- Outer cover round the rear of an indoor cleaning robot; 2,000 a year.
- Datum: floor below the body's middle; x right, y forward, z up, in mm.
- Lower rim: outline at z 157 is 568 wide, rear bow R900 reaching y -315, corners R180. The body leans in 1.8° up to a shoulder at z 637.
- Side panels meet it at y -135, where 35 mm handle tubes slide at x ±242.5.
- Frame plate: top at z 626.8, M4 threads at (±213, -146) and (±207, -190).
- The top cover rests at z 630 on an outline 448 wide.
- A light strip, 400 long, sits at z 615.
- An arched docking panel, about 269 wide, fills the rear from z 157 to 527.
- Four 24 mm ultrasonic sensors sit in the skin at z 262, on lines from (±104, -127) that point 28° and 38° behind sideways.
- Knocks, splashes, and warmth from the electronics.

The shell is a large visible skin with many fixed edges, so it is injection moulded in PC-ABS and painted. The wall is 3.2 mm, which fills the height between the frame plate and the top cover's seat.

The seam edges stand upright. The shell therefore lies tilted 3° in its mould, which gives them draft. Inside corners under the shoulder and the light's notch have 1.5 mm radii.

The four screw holes are slots, 6.5 x 4.5 mm, that point at the centreline. Over the 426 mm between the outer screws, a 20 °C rise lengthens the plastic by about 0.6 mm, and the slots take that up.

The gap to the docking panel is 0.5 mm, and the handle tubes have 1 mm or more. The sensor holes point four ways, so they are drilled after moulding. The sprue sits in the light's notch, where drilling it out leaves a 7 mm drain.

The model, in build123d:

```python
"""Rear shell."""

import functools
import math
from build123d import *

def both(*points):
    """Each point and its mirror image in x."""
    return [(s * p[0], *p[1:]) for p in points for s in (-1, 1)]


BODY = (568, -315, 309, 900, 180)  # the front half follows the rear half
TOP = (448, -292, 256, 800, 130)
WALL = 3.2
LEAN = 1.8
ROOT, SHUT_OFF = 1.5, 4  # radius in a moulding's inside corners; draft where steel shuts on steel
HEM = 157
SHOULDER = 637
LEDGE = 630
GAP = 0.5
LEDGE_W = 20
LIGHT_Z = 615
NOTCH_HALF = 200
SONAR_Z, SONAR_D, SONAR_ANGLES = 262, 24, (28, 38)
ARCH_HALF, ARCH_TOP = 134.5, 527
LEG_X = 242.5
LEG_Y = -135
TUBE_D = 35


def tan(degrees):
    return math.tan(math.radians(degrees))


SCREW_SLOT = (6.5, 4.5)
SHELL_SCREWS = {"rear": both((213, -146), (207, -190)), "side": both((213, -85), (213, 85)), "front": both((208, 150), (110, 234))}
CUT, KEEP = Mode.SUBTRACT, Mode.INTERSECT


def flat(z):
    return Plane.XY.offset(z)


def face_on(y):
    """Upright at y, with (x, z) as its axes; it looks to the rear."""
    return Plane.XZ.offset(-y)


def discs(plane, d, points=((0, 0),)):
    with BuildSketch(plane) as sketch:
        with Locations(*points):
            Circle(d / 2)
    return sketch.sketch


def pads(plane, w, h, r=0, points=((0, 0),)):
    with BuildSketch(plane) as sketch:
        with Locations(*points):
            RectangleRounded(w, h, r) if r else Rectangle(w, h)
    return sketch.sketch


def slots_toward(plane, fixed, points):
    """Screw slots that point at a fixed place."""
    with BuildSketch(plane) as sketch:
        for x, y in points:
            with Locations((x, y)):
                SlotOverall(*SCREW_SLOT, rotation=math.degrees(math.atan2(fixed[1] - y, fixed[0] - x)))
    return sketch.sketch


def mirrored(points):
    """A closed outline from its right half."""
    return [*points, *((-x, y) for x, y in reversed(points))]


def plan(shape, z, inset=0):
    width, rear, front, bow, corner = shape
    with BuildSketch(flat(z)) as sketch:
        Rectangle(width - 2 * inset, 2 * bow)
        for y in (rear + bow, front - bow):
            with Locations((0, y)):
                Circle(bow - inset, mode=KEEP)
        fillet(sketch.vertices(), corner - inset)
    return sketch.sketch


def at(x=0, y=0, z=0, axis=(0, 0, 1), across=None):
    """A place whose own z points along axis and whose own x along across."""
    return Location(Plane((x, y, z), across or ((0, 1, 0) if abs(axis[0]) > 0.999 else (1, 0, 0) if abs(axis[0]) < 0.001 else (0, 0, 1)), axis))


def level_edges(piece, z):
    """The edges that lie flat at that height."""
    return piece.edges().filter_by(lambda edge: all(abs((edge @ u).Z - z) < 0.01 for u in (0, 0.3, 0.6, 1)))


def flank_place(side, angle):
    """Where a sonar sits on the rear corner, looking out."""
    width, rear, _, bow, corner = BODY
    x = width / 2 - corner
    y = rear + bow - math.sqrt((bow - corner) ** 2 - x**2)
    out = Vector(side * math.cos(math.radians(angle)), -math.sin(math.radians(angle)))
    return at(*(Vector(side * x, y, SONAR_Z) + out * (corner - (SONAR_Z - HEM) * tan(LEAN))), axis=tuple(out))


SPRUES = {"rear": (0, -278), "side": (215, 0), "front": (0, 246)}  # drilled out after moulding
SONARS = [flank_place(side, angle) for side in (-1, 1) for angle in SONAR_ANGLES]


def arch(y, grow=0):
    half, spread = ARCH_HALF + grow, 3.5  # it widens downward, as draft
    with BuildSketch(face_on(y)) as sketch:
        Polygon(*mirrored([(half + spread / 2, HEM + GAP - 4 * grow), (half - spread / 2, ARCH_TOP + 10)]), align=None)
        with Locations((0, ARCH_TOP - 700)):
            Circle(700 + grow, mode=KEEP)
        fillet(sketch.vertices().sort_by(Axis.Y)[-2:], 66 + grow)
    return sketch.sketch


def lid_well(wall):
    """The well for cover and lid."""
    with BuildPart() as well:
        extrude(plan(TOP, LEDGE - wall, -1.7 - wall), SHOULDER + 3 - LEDGE + wall, taper=-SHUT_OFF)
        fillet(well.edges().group_by(Axis.Z)[0], 1 + wall)
    return well.part


@functools.cache
def shell_body(wall):
    with BuildPart() as body:
        extrude(plan(BODY, HEM - wall, wall - wall * tan(LEAN)), SHOULDER - HEM, taper=LEAN)
        fillet(body.edges().group_by(Axis.Z)[-1], 7 - wall)
        add(lid_well(wall), mode=CUT)
        if wall == WALL:  # under the shoulder
            fillet(body.edges(Select.NEW), ROOT)
        loft([pads(flat(z - wall), 2 * (NOTCH_HALF + flare + wall), 240 + 2 * (wall + flare / 10), points=[(0, -335)]) for z, flare in ((LIGHT_Z, 0), (SHOULDER + 7, 24))], mode=CUT)  # light notch
        if wall == WALL:  # under the notch's floor
            fillet(level_edges(body, LIGHT_Z - wall).filter_by(GeomType.CIRCLE).filter_by(lambda e: (e @ 0.5).Y < -250), ROOT)
    return body.part


@functools.cache
def whole_shell():
    with BuildPart() as shell:
        add(shell_body(0))
        add(shell_body(WALL), mode=CUT)
        extrude(plan(TOP, LIGHT_Z - 10, LEDGE_W), 40, mode=CUT)
        for side in (-1, 1):  # the rear shell and the side panels close round the handle's legs
            loft([pads(flat(z), TUBE_D + 4.5 + g, TUBE_D + 2 + g, 15, [(side * (LEG_X - 1), LEG_Y)]) for z, g in ((LEDGE - 6, 0), (SHOULDER + 1, 0.5))], mode=CUT)
        extrude(discs(flat(LEDGE + 1), 4.5, SHELL_SCREWS["side"]), -6, mode=CUT)
        for points in (SHELL_SCREWS["rear"], SHELL_SCREWS["front"]):
            extrude(slots_toward(flat(LEDGE + 1), (0, sum(y for _, y in points) / len(points)), points), -6, mode=CUT)
    return shell.part


def seam_plane(y, way, gap=GAP):
    """A seam's face, which keeps the side that way points to."""
    return Plane((0, y + way * gap / 2, LEDGE), (1, 0, 0), (0, way, 0))


drilled = True

with BuildPart() as shell:
    add(whole_shell())
    split(bisect_by=seam_plane(LEG_Y, -1))
    extrude(arch(-280, GAP), 50, mode=CUT)
    if drilled:
        with Locations(*SONARS):
            Cylinder(SONAR_D / 2, 20, mode=CUT)
        extrude(discs(flat(LIGHT_Z), 7, [SPRUES["rear"]]), -WALL, mode=CUT)  # drain of the light notch

result = shell.part
```
